- Fixes a small DC motor, lying on its side, to a plastic base and keeps its shaft in line with a worm drive.
- Datum: the motor's front face and its axis.
- On that face: a centring boss 10 mm across and 2 mm high, and two M2.5 threads, 3 mm deep, 8 mm above and below the axis.
- The base offers two screw bosses for 2.9 mm screws. Their tops are 7.5 mm below the axis, 13 mm to one side, and 7 and 14.8 mm in front of the face.
- On that side a gear case stands up to 6 mm from the axis, from 4 mm in front of the face onward.
- A saddle carries the motor's rear. Motor: 77 g, peak torque 12 mN m, no thrust.
- 120,000 a year, in humid air.

The loads are tiny; what counts is that the motor's axis stays put. A bent piece of 1.5 mm galvanised sheet does that, and a progressive die makes it in one pass at this volume.

The upright is 24 mm high and lies flat on the motor's face. Its 10.1 mm hole fits the centring boss closely and sets the axis, while the two 2.7 mm screw holes only clamp. The sheet is thin enough for M2.5 x 4 screws to hold without reaching the bottom of the threads.

The foot bends forward rather than back, since the screw bosses lie in front of the face. It starts 8.2 mm from the axis and so clears the gear case by about 2 mm. It is 9.6 mm wide and 19 mm long, with two 3.5 mm holes that leave some play to line up the shaft before tightening. A notch beside the bend keeps the sheet from tearing there.

The part in FreeCAD (millimetres):

```python
"""Motor bracket. The motor's face lies on y = 0, its axis is the y axis; the foot is bent forward, beside the worm."""

import math

import FreeCAD as App
import Part
from FreeCAD import Vector

WIDE_CLEAR = 3.5
WORM_Z = 39.5
MOTOR_HOLES = 16
MOTOR_BOSS = (10, 2)
BRACKET_T, BRACKET_Z, BRACKET_HALF, FOOT_X, FOOT_L, FOOT_HOLES, MOTOR_CLEAR = 1.5, 32, (8, 12), (8.2, 17.8), 19, (7, 14.8), 2.7


def rod(x, y, d, z0, z1):
    return Part.makeCylinder(d / 2, z1 - z0, Vector(x, y, z0))


def bracket_face():
    """The upright of the motor bracket about the worm's axis, from the inner end of its bend round to the outer."""
    (wide, high), bend = BRACKET_HALF, BRACKET_Z + 2 * BRACKET_T - WORM_Z
    relief = FOOT_X[0] - 1.6
    return [(FOOT_X[0], bend), (FOOT_X[0], bend + 0.4), (relief, bend + 0.4), (relief, 3 - high), (relief - 3, -high), (4 - wide, -high), (-wide, 4 - high),
            (-wide, high - 4), (4 - wide, high), (wide - 4, high), (FOOT_X[1], 2), (FOOT_X[1], bend)]


foot, t = BRACKET_Z - WORM_Z, BRACKET_T

points = [Vector(x, 0, z) for x, z in bracket_face()]
upright = Part.Face(Part.makePolygon(points + points[:1])).extrude(Vector(0, t, 0))
upright = upright.cut(Part.makeCylinder(MOTOR_BOSS[0] / 2 + 0.05, t, Vector(0, 0, 0), Vector(0, 1, 0)))
for z in (-MOTOR_HOLES / 2, MOTOR_HOLES / 2):
    upright = upright.cut(Part.makeCylinder(MOTOR_CLEAR / 2, t, Vector(0, 0, z), Vector(0, 1, 0)))


def at(y, z):
    return Vector(FOOT_X[0], y, z)


# both arcs of the bend share the centre (2 * t, foot + 2 * t)
c = math.sqrt(0.5)
top = foot + 2 * t + 0.3
section = Part.Wire([
    Part.Arc(at(0, foot + 2 * t), at(2 * t * (1 - c), foot + 2 * t * (1 - c)), at(2 * t, foot)).toShape(),
    Part.LineSegment(at(2 * t, foot), at(FOOT_L, foot)).toShape(),
    Part.LineSegment(at(FOOT_L, foot), at(FOOT_L, foot + t)).toShape(),
    Part.LineSegment(at(FOOT_L, foot + t), at(2 * t, foot + t)).toShape(),
    Part.Arc(at(2 * t, foot + t), at(2 * t - t * c, foot + 2 * t - t * c), at(t, foot + 2 * t)).toShape(),
    Part.LineSegment(at(t, foot + 2 * t), at(t, top)).toShape(),
    Part.LineSegment(at(t, top), at(0, top)).toShape(),
    Part.LineSegment(at(0, top), at(0, foot + 2 * t)).toShape(),
])
bent_foot = Part.Face(section).extrude(Vector(FOOT_X[1] - FOOT_X[0], 0, 0))

bracket = upright.fuse(bent_foot).removeSplitter()
for y in FOOT_HOLES:
    bracket = bracket.cut(rod(sum(FOOT_X) / 2, y, WIDE_CLEAR, foot, foot + t))

result = bracket
Part.show(result)
```
